A motor controller on a drone's arm sits in an open-topped plastic box, and this part closes the box and carries away about 20 W. Heights are from the board's top face, lengths from the box's centre. Six transistors 2.3 mm high lie under a soft thermal pad of 30 x 42 x 2 mm, centred 31 mm toward the motor; the pad wants about 20 % squeeze. The box's rim is 136 x 66 mm outside, 11.4 mm up, with a 3 mm foam gasket to be pressed to 2 mm. The board has 3.2 mm holes at 56 mm lengthwise and 22 mm across, with screw bosses beneath them. The screws are 2.9 x 25 mm, for plastics, with an O-ring under each head. A rib in the box backs the board beneath the pad. Propeller downwash blows from above, with rain and spray in it. Production is 80,000 a year.

Lid and heat sink in one A380 die casting saves a joint in the heat's path. The plate is 136 x 66 x 3 mm. Four posts, 13.4 mm long, stand on the board at its screws; they set the gasket's squeeze and clamp the board together. Under the plate a foot comes down to 3.9 mm above the board: 2.3 mm of transistor and 1.6 mm of pad, so the 2 mm pad is squeezed by a fifth. A solid foot would be a thick lump in the casting, so it is hollowed from above to a 3 mm floor, and the middle fins run down into the hollow. Left open, the hollow has no outlet and holds nearly 7 cm³ of rain and spray, which would dry on the fins and attack the casting. So it is filled with potting epoxy, level with the plate's top, before the lid is fitted. The fins part the hollow into six chambers; each gets its own dose, 1.1 to 1.2 cm³, and the lid stands level on its four posts until the epoxy has set. This adds 8 to 10 g. The fins in the hollow then meet no air, and only carry heat up to the plate and the fins above. Nine lengthwise fins stand 8 mm above the plate in the downwash. All walls draw up or down, without slides, and only the four screw holes are drilled. The transistors' temperature is still to be tested, with the epoxy in place.

The part in CadQuery (millimetres):

```python
"""Controller heat sink. Z is up from the axis of the arm's tube, so the board's top face is at 37.6; X runs from the box's centre toward the motor."""

import math
import cadquery as cq

DRAFT = 1
SIDES = (1, -1)  # left, right
ESC_SIZE = (136, 66)
ESC_RIM = 49
ESC_GASKET = 3
ESC_LID = 3
ESC_FINS = 62
ESC_LID_Z = ESC_RIM + ESC_GASKET - 1  # the foam gasket is squeezed by a third
ESC_BOARD_Z = 36
BOARD_T = 1.6
ESC_SCREWS = [(56 * a, 22 * b) for a in SIDES for b in SIDES]
ESC_PAD, ESC_PAD_X, ESC_PAD_SQUEEZE, FET_H = (30, 42, 2), 31, 0.4, 2.3  # the heat sink presses the pad onto the six TOLL transistors
ESC_PAD_Z = ESC_BOARD_Z + BOARD_T + FET_H - ESC_PAD_SQUEEZE


def tan(angle):
    return math.tan(math.radians(angle))


def centred(length, width, radius):
    return cq.Sketch().rect(length, width).vertices().fillet(radius)


under = ESC_LID_Z
top, foot = under + ESC_LID, ESC_PAD_Z + ESC_PAD[2]

plate = (
    cq.Workplane("XY", origin=(0, 0, under))
    .placeSketch(centred(*ESC_SIZE, 6))
    .extrude(top - under, taper=DRAFT)
)

# reaches down to the transistors
block = (
    cq.Workplane("back", origin=(ESC_PAD_X, 0, under))
    .placeSketch(centred(ESC_PAD[0] + 2, ESC_PAD[1] + 4, 4))
    .extrude(under - foot, taper=3)
)

# filled with potting epoxy, level with the top, so that no rain or spray stands in it
pocket = (
    cq.Workplane("back", origin=(ESC_PAD_X, 0, top))
    .placeSketch(centred(ESC_PAD[0] - 3, ESC_PAD[1] - 1, 2))
    .extrude(top - (foot + 3), taper=3)
)

fin_z = top - 0.5
long_fins = (
    cq.Workplane("XY", origin=(0, 0, fin_z))
    .rarray(1, 7, 1, 5)
    .rect(ESC_SIZE[0] - 8, 2.4)
    .extrude(ESC_FINS - fin_z, taper=2)
)

# the fins in the pocket widen toward its floor
depth = fin_z - (foot + 2)
spread = 2 * depth * tan(2)
pocket_fins = (
    cq.Workplane("XY", origin=(ESC_PAD_X, 0, foot + 2))
    .rarray(1, 7, 1, 5)
    .rect(ESC_PAD[0] - 2 + spread, 2.4 + spread)
    .extrude(depth, taper=2)
)

short_fins = (
    cq.Workplane("XY", origin=(0, 0, fin_z))
    .pushPoints([(0, y) for y in (-28, -22, 22, 28)])
    .rect(ESC_SIZE[0] - 36, 2.4)
    .extrude(ESC_FINS - fin_z, taper=2)
)

posts = (
    cq.Workplane("back", origin=(0, 0, under))
    .pushPoints(ESC_SCREWS)
    .circle(7.5 / 2)
    .extrude(under - (ESC_BOARD_Z + BOARD_T), taper=2)
)

result = (
    plate.union(block)
    .cut(pocket)
    .union(long_fins)
    .union(pocket_fins)
    .union(short_fins)
    .union(posts)
    .copyWorkplane(cq.Workplane("XY", origin=(0, 0, top)))
    .pushPoints(ESC_SCREWS)
    .hole(3.2, 18)
)
```
